This shaft takes the drive from the middle of a small rover's axle to a steered wheel. Measure everything from the kingpin axis, inward.

- At the axis it joins the wheel's cup: bore 8.1 mm, its rim reaching 2.6 mm inward. A 2 mm pin crosses the cup, through a barrel 4 mm in diameter and 6 long that sits in your end. The wheel steers 30 degrees each way.
- A ball bearing of 5 x 10 x 4 has its inner ring from 9.2 to 13.2 mm. It must be pressed on and backed on the kingpin side.
- The driving socket runs from 39.5 to 47.5 mm: 5.1 mm wide, 4.1 across two flats.

The housing leaves a 10 mm bore around the shaft. The worst torque is 3.5 N m, when one wheel wedges. Sand is about. We need eight a year.

The torque has to pass a joint that swings 30 degrees inside an 8.1 mm cup. At that angle the cup's rim comes within 2.2 mm of the shaft's axis, so the neck can hardly be thicker than 4 mm. It then sees 16 × 3,500/(π × 4³) = 279 MPa in shear. At full lock the joint also bends it, by up to 3,500 × tan 30° = 2,021 N mm, or 32 × 2,021/(π × 4³) = 322 MPa. Together that is √(322² + 3 × 279²) = 581 MPa. 6061 aluminium would yield, so I use 42CrMo4. It must be quenched and tempered, to yield at 900 MPa; annealed, it would give way too.

The shaft is turned against the tailstock and its 7.95 mm ball copied. A 4 mm cross hole takes the barrel. The 2.2 mm slot is cut to 2.95 mm below the centre, because the tilted pin reaches 2.8. The ball is induction-hardened against wear.

Only the 4 mm under the bearing is ground to 5.004 mm; the rest is 4.98, so the ring slides along until it meets its seat. A 6.4 mm collar backs the inner ring alone. Two milled flats, 4 mm across and 7.5 long, enter the socket by 7 mm and stop short of its floor.

The part in build123d (millimetres):

```python
"""Half shaft. The kingpin axis crosses it at z = 0, and inward is -z; KINGPIN_X, TUBE_END and HALF_SHAFT_END are measured from the axle's middle."""

from math import radians, tan
from typing import NamedTuple
from build123d import *

KINGPIN_X = 56
PITCH = {2: 0.4, 2.5: 0.45, 3: 0.5, 4: 0.7}
SHAFT_D = 5
LEAD = 0.3  # chamfer of shaft ends, bores and seats
TIGHT = 0.004
JOURNAL_D = SHAFT_D + TIGHT
FREE_D = SHAFT_D - 0.02
FLATS = 4
SHOULDER_D = 6.4  # touches a bearing's inner ring only
BEARING_W = 4
BEARING_FLANGE = 0.8
JOINT_BALL, JOINT_NECK, NECK_END, NECK_ROUND = 7.95, 4, 7, 1.2
JOINT_SLOT, JOINT_SLOT_FLOOR = 2.2, 2.95
BARREL_D = 4
LOCKER_SOCKET = 8
TUBE_END = 46
HALF_SHAFT_END, HALF_SHAFT_COLLAR = 9.5, 0.8
X = Vector(1, 0, 0)
LOW = Align.CENTER, Align.CENTER, Align.MIN
BORED_FROM = 13  # steps in smaller holes are left by drills, and keep their edge


class Drilled(NamedTuple):
    """A hole. kind: drill, flat (flat bottom), point (it ends in the drill's point), ream, bore, tap or lead (a mouth's chamfer); sink: countersink's diameter."""

    at: tuple
    along: Vector
    d: float
    depth: float
    kind: str = "drill"
    through: bool = True
    sink: float = 0


class Turned(NamedTuple):
    """A round piece: (diameter, z) corners of its outside and its bore, both with z rising; rounded: (diameter, z, radius) of its blends."""

    outside: list
    inside: list = []
    edge: float = LEAD
    ball: bool = False
    rounded: list = []


def drill(holes):
    for hole in holes:
        with Locations(Plane(hole.at, z_dir=hole.along)):
            if hole.kind != "lead":
                Cylinder(hole.d / 2, hole.depth, align=LOW, mode=Mode.SUBTRACT)
            if hole.kind == "point":
                with Locations((0, 0, hole.depth)):
                    Cone(hole.d / 2, 0, drill_point(hole.d), align=LOW, mode=Mode.SUBTRACT)
            if hole.kind == "tap" and not hole.through:
                Cylinder((hole.d - PITCH[hole.d]) / 2, hole.depth + 2 * PITCH[hole.d], align=LOW, mode=Mode.SUBTRACT)
            if hole.sink:
                Cone(hole.sink / 2, hole.d / 2, (hole.sink - hole.d) / 2, align=LOW, mode=Mode.SUBTRACT)


def steps(z, *lengths):
    """Corners of a stepped profile from z on: (diameter, end) is a cylinder, (from, to, end) a cone."""
    corners = []
    for *diameters, end in lengths:
        corners += [c for c in ((diameters[0], z), (diameters[-1], end)) if c not in corners[-1:]]
        z = end
    return corners


def drill_point(d):
    return d / 2 / tan(radians(59))


def half_section(piece):
    """Half of a round piece's section on the XZ plane, its square outer corners broken."""
    outside = [Vector(d / 2, z) for d, z in piece.outside]
    inside = [Vector(d / 2, z) for d, z in piece.inside]
    if not inside or piece.inside[0][1] > piece.outside[0][1]:
        inside.insert(0, Vector(0, outside[0].Y))
    if inside[-1].Y < outside[-1].Y:
        inside.append(Vector(0, outside[-1].Y))
    ring, corners = outside + inside[::-1], []
    for before, corner, after in zip(ring[-1:] + ring, ring, ring[1:] + ring[:1]):
        come, go = corner - before, after - corner
        square = come.normalized().cross(go.normalized()).Z > 0.99 and min(come.length, go.length) > 2.4 * piece.edge
        reached = corner in outside or corner.Y in (outside[0].Y, outside[-1].Y) or corner.X > BORED_FROM / 2
        if square and reached and piece.edge and corner.X and (2 * corner.X, corner.Y) not in [blend[:2] for blend in piece.rounded]:
            corners += [corner - come.normalized() * piece.edge, corner + go.normalized() * piece.edge]
        else:
            corners.append(corner)
    with BuildSketch(Plane.XZ) as section:
        Polygon(*corners, align=None)
        for d, z, radius in piece.rounded:
            fillet(section.vertices().sort_by_distance((d / 2, z, 0))[0], radius)
        if piece.ball:
            Circle(JOINT_BALL / 2)
            Rectangle(JOINT_BALL, 2 * JOINT_BALL, align=(Align.MAX, Align.CENTER), mode=Mode.SUBTRACT)
            fillet(section.vertices().sort_by_distance((JOINT_NECK / 2, -JOINT_BALL / 2, 0))[0], NECK_ROUND)
    return section.sketch


def cut_flats(z0, z1, sides=(1, -1)):
    with Locations(*[(0, side * (FLATS + 2) / 2, z0) for side in sides]):
        Box(2 * SHAFT_D, 2, z1 - z0, align=LOW, mode=Mode.SUBTRACT)


BALL_HOLES = [Drilled((-JOINT_BALL / 2, 0, 0), X, BARREL_D, JOINT_BALL, "ream")]


def cut_ball_slot():
    with Locations((0, 0, -JOINT_SLOT_FLOOR)):
        Box(JOINT_SLOT, JOINT_BALL, JOINT_BALL, align=LOW, mode=Mode.SUBTRACT)


HALF_SHAFT_L = KINGPIN_X - HALF_SHAFT_END
HALF_SHAFT_SEAT = TUBE_END + BEARING_FLANGE - KINGPIN_X
HALF_SHAFT_SHANK = (FREE_D, HALF_SHAFT_SEAT - BEARING_W), (JOURNAL_D, HALF_SHAFT_SEAT)
HALF_SHAFT = Turned(steps(-HALF_SHAFT_L, *HALF_SHAFT_SHANK, (SHOULDER_D, HALF_SHAFT_SEAT + HALF_SHAFT_COLLAR), (SHOULDER_D, JOINT_NECK, -NECK_END), (JOINT_NECK, 0)), ball=True)
HALF_SHAFT_FLATS = -HALF_SHAFT_L, LOCKER_SOCKET - 0.5 - HALF_SHAFT_L

with BuildPart() as shaft:
    revolve(half_section(HALF_SHAFT), Axis.Z)
    drill(BALL_HOLES)
    cut_ball_slot()
    cut_flats(*HALF_SHAFT_FLATS)

result = shaft.part
```
